Foot of a floor-standing robot arm. Datum: slewing axis at the foot's underside; y rearward, z up (mm).
- Floor: steel plate 25 thick under the foot, with four M20 threads at x ±238, y ±222.
- Drive output: 230 spigot at z 198; eight M16 from below on a 196 circle at 0, ±36, ±108, ±144, 180° from the front; 12 pin at 72° (−x); hollow for cables. Its case, 320 across, turns above z 206.
- Stop pin: 35 across, collar 45×5 just below z 180, y 250, z 105–275; struck sideways at z 248, 55 kN.
- Cable box: face y 360; M8 at x ±100, z 62/142; opening 136×84 at z 85.
- Cable-tie bars facing down, z 94, y 275/305: M6 at x 40/60.
- Battery box: x 266, y −105, z 100; 76 square; M4 on 88 square.
- Regulator: x −266, z 135; M6 at y −132/−68.
- 4,300 N m slewing, 6,200 overturning; splashes. 1,500 a year.

The foot ties a slewing drive, a stop pin and several boxes to four floor screws, so one iron sand casting carries all their seats. It is a box open underneath, with 16 mm walls.

The corners are cut back 92 mm, so the floor screws go in from above onto feet 25 mm thick. Overturning toward a corner puts 6,200/0.65 = 9.5 kN on the opposite screw.

A central boss rises to z 203, 3 mm under the turning case, and is bored 5 mm deep for the drive's spigot. The drive's screws clamp 34 mm of iron from below.

The stop pin sits in a blind socket in an 80 mm boss. A rib that tapers to about 40 mm wide ties that boss to both walls of the rear neck, so the blow doesn't bend the deck alone. The neck's opening is 150 × 104 mm, which lets a hand reach the cable ties. Channels 7 mm high under the foot let water out.

The part in FreeCAD (millimetres):

```python
"""Base."""

import math
import FreeCAD as App
import Part
from FreeCAD import Vector

X, Y, Z = Vector(1, 0, 0), Vector(0, 1, 0), Vector(0, 0, 1)
STOCK = 3
DRAFT = 1
LEAD_IN = 0.5
PITCH = {4: 0.7, 6: 1, 8: 1.25}
TAP_DRILL = {4: 3.3, 6: 5, 8: 6.8}
CLEAR = {16: 17.5, 20: 22}
PILOT_PLAY = 0.06
GREASE_THREAD, ZERO_SLOT = 8, (3, 2)  # the slot's width and depth
BASE_SIDE, BASE_TOP, BASE_WALL, FOOT_T, CORNER, RELIEF_W, RELIEF_H = 540, 177, 16, 26, 92, 250, 7
BOSS_D, BOSS_TOP, BOSS_SKIRT, CABLE_HOLE, RECESS_Z, RECESS_SIZE = 312, 203, 40, 100, 140, (52, 34)
NECK_W, NECK_Y, NECK_HOLE_Z, NECK_WINDOW = 260, 360, 85, (150, 104)  # a hand reaches the ties through the window
ANCHORS = [Vector(x, y, FOOT_T - 1) for x in (-238, 238) for y in (-222, 222)]
STOP_Y, STOP_D, STOP_Z, STOP_COLLAR, STOP_BOSS_D = 250, 35, (105, 180, 275), (45, 5), 80  # z of its foot, of its seat and of its top
STOP_RIB_W, STOP_RIB_R = 30, 8  # the socket lies in a rib that tapers to both sides of the neck: its width 10 mm outside them, and its root fillet
BATTERY_AT, BATTERY_BODY, BATTERY_PITCH = (BASE_SIDE / 2 - 4, -105, 100), 76, 88
REGULATOR_AT, REGULATOR_PITCH = (-BASE_SIDE / 2 + 4, -100, 135), 64
WAIST_Z = 290
TIE_BAR_W = 20
TIE_BAR_PITCH = 20

# Main reducer: its case stands on z = 0, and its output faces along z
OUT_R, OUT_Z, OUT_BOLT_R = 115, 92, 98
OUT_ANGLES = (0, 36, -36, 108, -108, 144, -144, 180)
DOWEL, DOWEL_R, DOWEL_ANGLES = 12, 98, (72,)
DIAMOND_PIN = {12: 24}  # diameter: length. Beside a spigot or a round dowel it only clocks, and leaves their distance free


def xy(z):
    return App.Placement(Vector(0, 0, z), App.Rotation())


def xz(y):
    return App.Placement(Vector(0, y, 0), App.Rotation(X, 90))


def yz(x):
    return App.Placement(Vector(x, 0, 0), App.Rotation(Vector(1, 1, 1), 120))


def circle_of(place, r, angles, z=0):
    return [place.multVec(Vector(r * math.cos(math.radians(a)), r * math.sin(math.radians(a)), z)) for a in angles]


def on(plane, points):
    return [plane.multVec(Vector(u, v, 0)) for u, v in points]


def grid(centre, pitch):
    return [(centre[0] + i * pitch[0] / 2, centre[1] + j * pitch[1] / 2) for i in (-1, 1) for j in (-1, 1)]


def outline(points, grow=0, z=0):
    """A polygon, grown or shrunk, with its corners rounded by a point's third number."""
    corners = [Vector(p[0], p[1], z) for p in points]
    radii = [p[2] if len(p) > 2 else 0 for p in points]
    turning = sum(a.x * b.y - a.y * b.x for a, b in zip(corners, corners[1:] + corners[:1]))
    if turning < 0:
        corners.reverse()
        radii.reverse()
    sides = [(b - a).normalize() for a, b in zip(corners, corners[1:] + corners[:1])]
    rounds = []
    for i, r in enumerate(radii):
        before, after = sides[i - 1], sides[i]
        corner = corners[i] + (before + after).cross(Z) * (grow / (1 + before.dot(after)))
        if not r:
            rounds.append((corner, None, corner))
            continue
        r += grow if before.cross(after).z > 0 else -grow
        half = before.getAngle(after) / 2
        length = r * math.tan(half)
        middle = corner + (after - before).normalize() * (r / math.cos(half) - r)
        rounds.append((corner - before * length, middle, corner + after * length))
    edges = []
    for (start, middle, end), following in zip(rounds, rounds[1:] + rounds[:1]):
        if middle:
            edges.append(Part.Arc(start, middle, end).toShape())
        edges.append(Part.LineSegment(end, following[0]).toShape())
    return Part.Wire(edges)


def box_outline(u0, u1, v0, v1, r=0):
    return [(u0, v0, r), (u1, v0, r), (u1, v1, r), (u0, v1, r)]


def centred(centre, size, r=0):
    return box_outline(centre[0] - size[0] / 2, centre[0] + size[0] / 2, centre[1] - size[1] / 2, centre[1] + size[1] / 2, r)


def spin(profile):
    """Revolves a profile of (radius, z) about z."""
    return Part.Face(outline(profile)).transformed(xz(0).toMatrix()).revolve(Vector(), Z, 360)


def prism(points, plane, length):
    return Part.Face(outline(points)).extrude(Z * length).transformed(plane.toMatrix())


def drafted(points, plane, length, draft=DRAFT):
    """Extrudes from a parting plane, along its normal or against it, with draft."""
    shrink = abs(length) * math.tan(math.radians(draft))
    solid = Part.makeLoft([outline(points), outline(points, -shrink, length)], True, True)
    return solid.transformed(plane.toMatrix())


def cutter(profile, at, out):
    points = [Vector(r, 0, z) for r, z in profile]
    solid = Part.Face(Part.makePolygon(points + points[:1])).revolve(Vector(), Z, 360)
    return solid.transformed(App.Placement(at, App.Rotation(Z, out)).toMatrix())


def bore(at, out, d, depth, fit=False, above=0):
    """A round seat from its mouth inward; a fit gets a lead-in."""
    r = d / 2
    mouth = [(r, -LEAD_IN), (r + LEAD_IN, 0), (0, 0)] if fit else [(r, above), (0, above)]
    return cutter([(0, -depth), (r, -depth)] + mouth, at, out)


def holes(points, out, kind, d, depth, point=140):
    """Like holes: "drill", "ream" or "tap"."""
    drill, deep = d, depth
    if kind == "tap":
        drill, deep = TAP_DRILL[d], depth + 3 * PITCH[d]
    elif kind == "ream":
        drill, deep = round(d - 0.3, 1), depth + 1
    profile = [(0, -deep - drill / 2 * math.tan(math.radians(90 - point / 2))), (drill / 2, -deep)]
    if kind != "drill":
        profile += [(drill / 2, -depth), (d / 2, -depth)]
    profile += [(d / 2, 0), (0, 0)]
    return [cutter(profile, p, out) for p in points]


J1_SEAT = App.Placement(Vector(0, 0, WAIST_Z), App.Rotation(-Y, -X, -Z, "ZXY"))  # the upper face of the drive's case, which turns; z points down to the foot
BASE_TIES = [App.Placement(Vector(60, y, 94), App.Rotation(Y, 180)) for y in (275, 305)]


def tie_screws(place):
    return [place.multVec(Vector(x, 0, 0)) for x in (0, TIE_BAR_PITCH)]


def tie_boss(grow=0):
    return centred((TIE_BAR_PITCH / 2, 0), (TIE_BAR_PITCH + 20 + 2 * grow, TIE_BAR_W + 2 * grow), 6 + grow)


def tie_seat(place):
    return [prism(tie_boss(3), place, STOCK + 1)] + holes(tie_screws(place), -Z, "tap", 6, 13)


def zero_slot(r0, r1, z):
    """A slot along y. With the axis at zero, a gauge blade slides into the slots of both its links."""
    width, depth = ZERO_SLOT
    r, floor = width / 2, z - depth
    sides = Part.makePolygon([Vector(r, r0 + r, floor), Vector(r, r1 + width, floor),
                              Vector(-r, r1 + width, floor), Vector(-r, r0 + r, floor)])
    end = Part.Arc(Vector(-r, r0 + r, floor), Vector(0, r0, floor), Vector(r, r0 + r, floor)).toShape()
    return Part.Face(Part.Wire(sides.Edges + [end])).extrude(Z * (depth + 0.5))


def base_plan(inset=0):
    a, b, n = BASE_SIDE / 2 - inset, BASE_SIDE / 2 - CORNER - inset, NECK_W / 2 - inset
    right = [(b, -a, 10), (b, -b, 24 + inset), (a, -b, 10), (a, b, 10), (b, b, 24 + inset), (b, a, 10), (n, a, 12), (n, NECK_Y + 6 - 1.5 * inset, 10)]
    return right + [(-x, y, r) for x, y, r in right[::-1]]


def stop_rib():
    right = [(STOP_BOSS_D / 2, STOP_BOSS_D / 2, 40), (NECK_W / 2 + 10, STOP_RIB_W / 2, 0)]
    half = right + [(x, -y, r) for x, y, r in right[::-1]]
    return [(x, STOP_Y + y, r) for x, y, r in half + [(-x, y, r) for x, y, r in half[::-1]]]


def base_room():
    deck = BASE_TOP - BASE_WALL
    room = prism(centred((0, 0), (2 * BASE_SIDE, 2 * BASE_SIDE)), xy(-STOCK), deck + STOCK)
    room = room.cut(drafted(stop_rib(), xy(deck), STOP_Z[0] - deck - 8, 3))
    root = [e for e in room.Edges if abs(e.CenterOfMass.z - deck) < 0.01 and e.Length < BASE_SIDE]
    room = room.makeFillet(STOP_RIB_R, root)
    return room.common(drafted(base_plan(BASE_WALL), xy(-STOCK), BASE_TOP, 1.5))


def base_casting():
    deck = BASE_TOP - BASE_WALL
    p = drafted(base_plan(), xy(-STOCK), BASE_TOP + STOCK)
    p = p.makeFillet(6, [e for e in p.Edges if e.CenterOfMass.z > BASE_TOP - 0.01])
    p = p.fuse(drafted(centred((0, 0), (BASE_SIDE, BASE_SIDE), 12), xy(-STOCK), FOOT_T + STOCK + 1)).removeSplitter()
    p = p.fuse(spin([(0, deck), (BOSS_D / 2 + BOSS_SKIRT, deck), (BOSS_D / 2 + BOSS_SKIRT, BASE_TOP), (BOSS_D / 2 + 1, BOSS_TOP - 10, 8), (BOSS_D / 2, BOSS_TOP + STOCK), (0, BOSS_TOP + STOCK)])).removeSplitter()
    p = p.fuse(drafted(centred((0, STOP_Y), (STOP_BOSS_D + 20, STOP_BOSS_D), 20), xy(deck), STOP_Z[1] + STOCK - deck)).removeSplitter()
    p = p.cut(base_room())
    r = CABLE_HOLE / 2 + 2
    p = p.cut(Part.makeCone(r, r - 50 * math.tan(math.radians(2)), 50, Vector(0, 0, deck)))
    p = p.fuse(drafted(box_outline(-13, TIE_BAR_PITCH + 13, -13, 43, 9), BASE_TIES[0] * xy(-70), 70 + STOCK, 2)).removeSplitter()
    for y, size in ((-BASE_SIDE / 2, (RELIEF_W, 60)), (0, (BASE_SIDE + 20, RELIEF_W))):
        p = p.cut(drafted(centred((0, y), size), xy(-STOCK), RELIEF_H + STOCK, 10))
    # the core forms the front's recess and the seats of cabinet, battery box and regulator
    for core in (
            prism(centred((0, RECESS_Z), RECESS_SIZE, 4), xz(8 - BASE_SIDE / 2), 10),
            prism(centred((0, NECK_HOLE_Z), (NECK_W + 10, 2 * BASE_TOP)), xz(NECK_Y + 10), 10),
            prism(centred((0, NECK_HOLE_Z), NECK_WINDOW, 30), xz(NECK_Y), 23),
            prism(centred(BATTERY_AT[1:], (106, 106), 9), yz(BATTERY_AT[0]), 5),
            prism(centred(BATTERY_AT[1:], (BATTERY_BODY + 3, BATTERY_BODY + 3), 10), yz(BATTERY_AT[0] - 20), 20),
            prism(centred(REGULATOR_AT[1:], (96, 36), 9), yz(REGULATOR_AT[0] - 5), 5)):
        p = p.cut(core)
    return p.removeSplitter()


CABINET_SCREWS = grid((0, NECK_HOLE_Z + 17), (200, 80))
STOP_SCREWS = circle_of(App.Placement(Vector(0, STOP_Y, STOP_Z[1]), App.Rotation()), 33, (45, 135))  # out of the line of the blow
BATTERY_SCREWS = grid(BATTERY_AT[1:], (BATTERY_PITCH, BATTERY_PITCH))
REGULATOR_SCREWS = [(REGULATOR_AT[1] + s * REGULATOR_PITCH / 2, REGULATOR_AT[2]) for s in (-1, 1)]
CARRIER_GRIP = 34
CARRIER_BOLTS = circle_of(J1_SEAT, OUT_BOLT_R, OUT_ANGLES, OUT_Z + CARRIER_GRIP)
TOOLING_POINTS = [Vector(s * x, y, BASE_TOP) for s in (1, -1) for x, y in ((95, 310), (165, 140))]
BASE_TOOLING = holes(TOOLING_POINTS, Z, "drill", TAP_DRILL[GREASE_THREAD], BASE_WALL + 2)  # they hold it on the mill, and are tapped and plugged after
BASE_CUTS = [
    # feet
    Part.makeBox(550, NECK_Y + 285, STOCK + 1, Vector(-275, -275, -STOCK - 1)),
    # carrier bolt seats
    *[bore(bolt, -Z, 28, 0, above=STOCK) for bolt in CARRIER_BOLTS],
    # tie bar seats and screws
    *[cut for place in BASE_TIES for cut in tie_seat(place)],
    # waist boss
    Part.makeCylinder(BOSS_D / 2 + 3, STOCK + 1, Vector(0, 0, BOSS_TOP)),
    # carrier seat
    bore(Vector(0, 0, BOSS_TOP), Z, 2 * OUT_R + PILOT_PLAY, BOSS_TOP - WAIST_Z + OUT_Z, True),
    # output dowel
    *holes(circle_of(J1_SEAT, DOWEL_R, DOWEL_ANGLES, OUT_Z), Z, "ream", DOWEL, DIAMOND_PIN[DOWEL] / 2 + 1),
    zero_slot(BOSS_D / 2 - 20, BOSS_D / 2, BOSS_TOP),
    # stop seat
    prism(centred((0, STOP_Y), (STOP_BOSS_D + 24, STOP_BOSS_D + 4)), xy(STOP_Z[1]), STOCK + 1),
    # stop pin's collar
    bore(Vector(0, STOP_Y, STOP_Z[1]), Z, STOP_COLLAR[0] + 1, STOP_COLLAR[1]),
    # stop pin's socket
    bore(Vector(0, STOP_Y, STOP_Z[1] - STOP_COLLAR[1]), Z, STOP_D, STOP_Z[1] - STOP_COLLAR[1] - STOP_Z[0] + 1, True),
    # anchor seats
    *[bore(anchor, Z, 34, 0, above=STOCK) for anchor in ANCHORS]]
BASE_HOLES = [
    # carrier bolts
    *holes(CARRIER_BOLTS, -Z, "drill", CLEAR[16], CARRIER_GRIP + 4),
    # anchor bolts
    *holes(ANCHORS, Z, "drill", CLEAR[20], FOOT_T + 4),
    # stop pin's keepers
    *holes(STOP_SCREWS, Z, "tap", 8, 18),
    # tooling holes
    *holes(TOOLING_POINTS, Z, "tap", GREASE_THREAD, 11),
    # cabinet screws
    *holes(on(xz(NECK_Y), CABINET_SCREWS), Y, "tap", 8, 25),
    # battery box screws
    *holes(on(yz(BATTERY_AT[0]), BATTERY_SCREWS), X, "tap", 4, 19),
    # regulator screws
    *holes(on(yz(REGULATOR_AT[0]), REGULATOR_SCREWS), -X, "tap", 6, 19)]


def make_base():
    p = base_casting()
    for cut in BASE_TOOLING + BASE_CUTS + BASE_HOLES:
        p = p.cut(cut)
    return p.removeSplitter()


result = make_base()
Part.show(result)
```
